- Grips eleven cables side by side on a flat metal web inside a robot's base. Beyond it the cables twist by up to 170° each way, and they must not slip or turn here.
- Cable diameters in order: 4, 5.5, 4, 4.5, 4.5, 4, 4.5, 4, 6.5, 4 and 4 mm.
- The web is 130 mm wide. It has two M3 threads, 69.5 mm apart, on a line across the cables.
- It goes on after the cables are in place, with one straight screwdriver, through a window 124 mm wide.
- The jackets are soft and must not be cut or crushed.
- One per robot, 50 a year.

The cables have four different diameters, so a flat bar would crush the 6.5 mm one and leave the 4 mm ones loose. The clamp is therefore a comb: each cable has its own round-topped slot, as wide as the cable and 0.3 mm shallower, under a back stiff enough to give all eleven nearly the same squeeze against the web.

Eleven slots in a fixed order would need their own mould or cutter path. Sintered PA12 makes them directly, for 50 pieces, and tumbling takes the roughness off before it touches the jackets.

Ribs of 1 mm part the slots, which keeps the row to 61.5 mm. Above the thickest cable 13.8 mm of back remains, 20 mm in all. The clamp is 8 mm wide along the cables.

The back is that high because only the ends are screwed down. A clamp 9 mm high is too limp: over most slots its back is about 5 mm thick, so I = 8 × 5³ / 12 = 83 mm⁴. With 1700 MPa for PA12, 14 N spread over the 61.5 mm row bows it by 5 × 14 × 61.5³ / (384 × 1700 × 83) = 0.3 mm. That is the whole squeeze, for little more than 1 N a cable, so the middle cables can slip and turn. At 20 mm high, about 16 mm lies over most slots, and I = 8 × 16³ / 12 = 2731 mm⁴. Then 5 N on every cable, 55 N in all, bows it by only 5 × 55 × 61.5³ / (384 × 1700 × 2731) = 0.04 mm. The nearest loose cables pass 29 mm in front of the web, 9 mm clear of the clamp.

An ear at each end, 8 mm long and 3 mm thick, has a 3.4 mm hole over the web's thread. The slots are open toward the web, so the clamp drops over cables that already lie there.

CAD program (FreeCAD, mm):

```python
"""Large harness clamp."""

import FreeCAD as App
import Part
from FreeCAD import Vector

CLEARANCE = {2.5: 2.9, 3: 3.4, 4: 4.5, 5: 5.5, 6: 6.6, 8: 9, 12: 13.5, 16: 17.5}

LEADS = {"P1": 6.5, "P2": 6.5, "P3": 5.5, "P4": 4.5, "P5": 4.5, "P6": 4.5, **{f"F{axis}": 4 for axis in range(1, 7)}, "E": 4}
SQUEEZE = 0.3  # what a clamp or a slot takes off a lead
COMB_W, COMB_RIB, COMB_BACK, COMB_EAR = 8, 1, 13.5, (8, 3)  # a harness clamp: along the leads, between and over them, where it is high so as not to bow over eleven; its ears, long and thick

LARGE_COMB = ("F3", "P3", "F5", "P5", "P6", "F6", "P4", "F4", "P2", "F2", "E")


def harness_clamp(leads):
    """Presses each lead of a row, which runs along x, onto the face that it is screwed to."""
    span = sum(LEADS[lead] + COMB_RIB for lead in leads) + COMB_RIB
    height = max(LEADS[lead] for lead in leads) + COMB_BACK
    end = span / 2 + COMB_EAR[0]

    def point(y, z):
        return Vector(-COMB_W / 2, y, z)

    start = point(-end, 0)
    last = start
    edges = []
    y = -span / 2 + COMB_RIB
    for lead in leads:
        d = LEADS[lead]
        shoulder = d / 2 - SQUEEZE
        foot, left = point(y, 0), point(y, shoulder)
        top = point(y + d / 2, d - SQUEEZE)
        right, next_foot = point(y + d, shoulder), point(y + d, 0)
        edges += [
            Part.makeLine(last, foot),
            Part.makeLine(foot, left),
            Part.Arc(left, top, right).toShape(),
            Part.makeLine(right, next_foot),
        ]
        last = next_foot
        y += d + COMB_RIB

    for corner in (
        point(end, 0),
        point(end, COMB_EAR[1]),
        point(span / 2, COMB_EAR[1]),
        point(span / 2, height),
        point(-span / 2, height),
        point(-span / 2, COMB_EAR[1]),
        point(-end, COMB_EAR[1]),
        start,
    ):
        edges.append(Part.makeLine(last, corner))
        last = corner

    clamp = Part.Face(Part.Wire(edges)).extrude(Vector(COMB_W, 0, 0))
    screws = [Vector(0, way * (span + COMB_EAR[0]) / 2, 0) for way in (-1, 1)]
    return plain_holes(clamp, screws, CLEARANCE[3], COMB_EAR[1])


def plain_holes(shape, points, d, depth):
    return shape.cut([Part.makeCylinder(d / 2, depth, at) for at in points])


result = harness_clamp(LARGE_COMB)
Part.show(result)
```
